- Upright pipe near a washer rotor's axis. It feeds nozzles that spray outward on the backs of carrier shells passing by in three tiers. Two pipes carry water at 3 bar, two carry gas at 6 bar.
- Datum: the top of a fixed steel base plate, 125 mm from the rotor's axis.
- The plate is 25 mm thick with a 25 mm hole, and holds the pipe.
- Below, a compression fitting for 25 mm pipe has its stop 270 mm down.
- A guide plate with a 26 mm hole lies 985 to 991 mm up.
- The rotor's wheel turns 1,207 mm up; its other parts stay within 88 mm of the axis or at least 175 mm from it.
- Shelves are 52, 437 and 822 mm up. Each shell is 338 mm high, its back 208 mm from the axis.
- Nozzles: M10 × 1, 14 mm proud; the water nozzles spray a 120° cone.
- Ultrapure water with surfactant, to 60 °C.
- 120 a year.

Water and gas pipes have the same ends and the same nozzle thread, so one pipe serves for both. I saw it from 25 mm 316L tube, 1,415 mm long, then drill and tap it. Nothing has to be bent, and the steel welds to the base plate.

The nozzle heights follow from the spray. A nozzle's tip is 125 + 12.5 + 14 = 151.5 mm from the axis, 56 mm from a shell's back. There a 120° cone wets 2 × 56 × tan 60° = 194 mm of height. Two nozzles, 90 and 250 mm above each shelf, are 160 mm apart, so their cones overlap and cover all 338 mm. Three tiers make six holes, all in one line and through one wall only.

The wall is 4 mm thick for the sake of the thread: it gives M10 × 1 four turns. Pressure alone would need far less, as 0.6 × 17/(2 × 4) = 1.3 MPa.

The pipe ends 62 mm below the wheel, which leaves room for a welded cap.

The part in OpenSCAD (millimetres):

```openscad
// Inner manifold. The pipe's lower end is at z = 0, 270 below the base plate's top.
// TIER_Z, INNER_TOP, INNER_NOZZLES and FEED_Z are heights above the floor; the base plate's top is at 855.

$fn = 96;

TIER_Z = 907;  // top of the lowest shelf
TIER = 385;    // pitch
TIERS = 3;     // count
MANIFOLD_D = 25;
MANIFOLD_WALL = 4;
NOZZLE_THREAD = [10, 1];
INNER_TOP = 2000;
INNER_NOZZLES = [for (k = [0 : TIERS - 1], z = [90, 250]) TIER_Z + k * TIER + z];
TEE_END = 20;
FEED_Z = 565;
eps = 0.01;

module ring(outside, inside, length) {
    difference() {
        cylinder(d = outside, h = length);
        translate([0, 0, -eps])
            cylinder(d = inside, h = length + 2 * eps);
    }
}

// A pipe along z with a row of nozzle holes through its +x wall.
module manifold_pipe(bottom, top, nozzles) {
    difference() {
        ring(MANIFOLD_D, MANIFOLD_D - 2 * MANIFOLD_WALL, top - bottom);
        for (z = nozzles)
            translate([0, 0, z - bottom])
                rotate([0, 90, 0])
                    cylinder(d = NOZZLE_THREAD[0], h = MANIFOLD_D);
    }
}

manifold_pipe(FEED_Z + TEE_END, INNER_TOP, INNER_NOZZLES);
```
